- Right-hand upright of a fixed lift mast. Two rollers, 330 mm apart in height, guide the carriage in it.
- Datum: floor for heights; the upright's rear and outer faces for the rest.
- Rollers: 70.1 mm across, axes 45 mm from the rear face, tread 13 to 36 mm in from the outer face. Their centres travel from 120 to 1,760 mm. Each presses forward or back with about 9 kN. In the end of each sits a side roller, 16 mm wide and also centred 45 mm from the rear face; its rim runs 10.2 mm in from the outer face.
- The upright takes 3.1 kN m of bending.
- Welded plates meet its front face, 90 mm from the rear one. A top plate sits at 1,816 mm; leg plates end at 83 mm.
- The carriage arm passes 43 mm in from the outer face.
- Rear covers: M5 screws 5 mm in from the outer face, at 480, 780, 1,080, 1,340, 1,480, 1,550, 1,595, 1,700 and 1,800 mm.
- Shoulder cover: M5 screws in the outer face, 22 and 70 mm from the rear, at 1,417 and 1,397 mm.
- 150 a year.

Rollers that press both ways need two facing tracks, so the section is a channel open towards the carriage. No stock rolled channel measures 90 x 40 mm with a 10 mm back: UPN 80 and UPN 100 have 6 mm. So S355 flat bar of 90 x 40 mm is sawn to 1,725 mm and the channel is milled into it: roughed, stress-relieved, straightened, then finished on both tracks and on the back's inner face. About 29 of the bar's 49 kg become chips, but at 150 a year that avoids a special mast profile.

The section is 90 x 40 mm. Milling opens the track to 70.8 mm, 0.7 over the roller, and leaves flanges 9.6 mm thick. The section modulus is about 34,300 mm3, so 3.1 kN m gives 90 MPa. The 40 mm depth stays 3 mm clear of the carriage arm.

The back is 10 mm thick, which leaves the side rollers 0.2 mm of play. The nine rear threads run into its edge, 11 mm deep, so neither they nor their screws enter the rollers' way. The two threads for the shoulder cover go through the back, so their screws must end within its 10 mm.

The lower end stops at 91 mm, clear of the leg plates.

CAD program (FreeCAD, mm):

```python
"""Right mast channel. z = 0 is the floor and +x the front; the rear face lies at x = 90, the outer face at y = -278."""

import math

import FreeCAD as App
import Part
from FreeCAD import Vector

FRONT = 435
REAR = 88
SLOPE = 22  # degrees, of the shoulder cover
RISE = math.tan(math.radians(SLOPE))
SHOULDER_Z = 1312
PANEL_T = 2
INNER = REAR + PANEL_T  # the upright's rear face
MAST_W, MAST_H, MAST_T, MAST_Y, MAST_Z0, MAST_Z1 = 90, 40, 10, 278, 91, 1816
TRACK = 70.8
MAST_X = INNER + MAST_W / 2
PITCH = {3: 0.5, 4: 0.7, 5: 0.8, 6: 1, 8: 1.25, 12: 1, 16: 2}
X, Y = Vector(1, 0, 0), Vector(0, 1, 0)


def shoulder_z(x):
    return SHOULDER_Z + (FRONT - x) * RISE


def drill(shape, points, axis, diameter, depth):
    """Holes that start at the points and run along axis into the shape."""
    return shape.cut([Part.makeCylinder(diameter / 2, depth, p, axis) for p in points])


def drill_point(diameter):
    return diameter / 2 / math.tan(math.radians(59))


def blind(shape, points, axis, diameter, depth):
    """A hole that ends in the point of a 118 degree drill."""
    shape = drill(shape, points, axis, diameter, depth)
    return shape.cut([Part.makeCone(diameter / 2, 0, drill_point(diameter), p + axis * depth, axis) for p in points])


def core_of(thread):
    return round(thread - PITCH[thread] + 0.01, 1)


def tap(shape, points, axis, thread, depth):
    """A blind thread, and its core hole two pitches deeper."""
    shape = blind(shape, points, axis, core_of(thread), depth + 2 * PITCH[thread])
    return drill(shape, points, axis, thread, depth)


WEB_LINE = MAST_Y - MAST_T / 2  # covers are screwed into the channel's web, clear of the rollers
SIDE_SCREWS = [Vector(INNER, -WEB_LINE, z) for z in (480, 780, 1080, 1340)]
FLAP_SCREWS = [Vector(INNER, -WEB_LINE, z) for z in (1480, 1550)]
UPPER_SCREWS = [Vector(INNER, -WEB_LINE, z) for z in (1595, 1700, 1800)]
SHOULDER_SCREWS = [Vector(x, -MAST_Y, round(shoulder_z(x)) - 26) for x in (112, 160)]


def make_right_mast_channel():
    length = MAST_Z1 - MAST_Z0
    channel = Part.makeBox(MAST_W, MAST_H, length, Vector(INNER, -MAST_Y, MAST_Z0))
    track = Part.makeBox(TRACK, MAST_H - MAST_T, length, Vector(MAST_X - TRACK / 2, MAST_T - MAST_Y, MAST_Z0))
    channel = channel.cut(track)
    channel = tap(channel, SIDE_SCREWS + FLAP_SCREWS + UPPER_SCREWS, X, 5, 11)
    channel = drill(channel, SHOULDER_SCREWS, Y, 5, MAST_T)
    return channel.removeSplitter()


result = make_right_mast_channel()
Part.show(result)
```
